- Seals two 3 mm aluminium lids, end to end, on top of a robot's hull. IP65.
- Datum: the outer face of the hull's tail plate, on the centreline; lengths run forward.
- Seats, all level: side plates from 92 to 100 left and right; tail plate from 0 to 4; cross bar from 105 to 130; front ledge from 481 to 497.
- The lids meet at 122, over the cross bar. They reach 104 to each side; the front lid ends at 496.4.
- M4 screws at 10, 112, 138, 292, 448 and 478, each 96 left and right, and two at 112, 50 left and right. Round each is a steel spacer, 6 across and 2 high, that sets the gap under the lids.
- Battery packs lift out through the front opening, up to 84.5 from the centreline.
- The front lid is removed often.
- 30 a year.

The front lid is thin and spans up to 192 between screws, so a stiff rubber would bow it and leak midway. I use soft closed-cell EPDM foam, 3 thick, which the spacers let close to 2.

The side plates are only 8 wide. A strip of that width would have about 1 mm of foam left beside each 6.05 hole. So the side strips run from 88 to 102: this leaves 5 inside the hole and 3 outside, which keeps the strip from tearing there when it is laid, stays 2 within the lids' edge, and clears the packs by 3.5.

The overhang doesn't widen the seal. Only the foam over the plate, from 92 to 100, is squeezed, so beside each hole the seal is still about 1 wide on either side. This is the gasket's weak spot. The screw heads must be bedded in sealant each time a lid is closed, or water that comes down a screw has only the inner 1 to cross. At 448 and 478 the heads sit on clamps, so there the clamps must be bedded on the lid too. A jet test must show that this is enough for IP65.

The tail strip is 10 wide and the front one 14. A rung, 25 wide, covers the whole cross bar, so the joint between the lids is sealed from below. Its two screws have holes like the other twelve.

The gasket is one piece, cut from sheet, so there are no butt joints at the corners to leak. It is self-adhesive and stays on the hull when the front lid comes off.

CAD program (FreeCAD, mm):

```python
"""Rear gasket. x runs forward, and the brief's datum is at x = -456. z = 0 lies on the seats."""

import FreeCAD as App
import Part
from FreeCAD import Vector

HULL_HALF = 100
SIDE_T = 8
INNER_HALF = HULL_HALF - SIDE_T
TAIL = -456
STEP = 41
DECK_FOAM = 3
LIMITER_D = 6
BRIDGE = (-351, -326)
BRIDGE_SCREWS = [(-344, -50), (-344, 50)]
REAR_SCREWS = [-446, -344, -318, -164, -8, 22]


def rect(x0, y0, x1, y1, thickness, radius=0):
    slab = Part.makeBox(x1 - x0, y1 - y0, thickness, Vector(x0, y0, 0))
    if radius:
        slab = slab.makeFillet(radius, [e for e in slab.Edges if e.BoundBox.ZLength > thickness / 2])
    return slab


def discs(spots, d, thickness):
    return [Part.makeCylinder(d / 2, thickness, Vector(x, y, 0)) for x, y in spots]


def foam_gasket(outline, stops, d, thickness):
    return outline.cut(Part.makeCompound(discs(stops, d, thickness)))


def rim_screws(stations):
    return [(f, s * (HULL_HALF - SIDE_T / 2)) for f in stations for s in (-1, 1)]


def deck_rim(rear, front, thickness):
    outer = rect(rear, -HULL_HALF - 2, front, HULL_HALF + 2, thickness, 3)
    return outer.cut(rect(rear + 10, 4 - INNER_HALF, front - 14, INNER_HALF - 4, thickness, 6))


rung = rect(BRIDGE[0], -INNER_HALF, BRIDGE[1], INNER_HALF, DECK_FOAM)
outline = deck_rim(TAIL, STEP - 1, DECK_FOAM).fuse(rung).removeSplitter()

result = foam_gasket(outline, rim_screws(REAR_SCREWS) + BRIDGE_SCREWS, LIMITER_D + 0.05, DECK_FOAM)
Part.show(result)
```
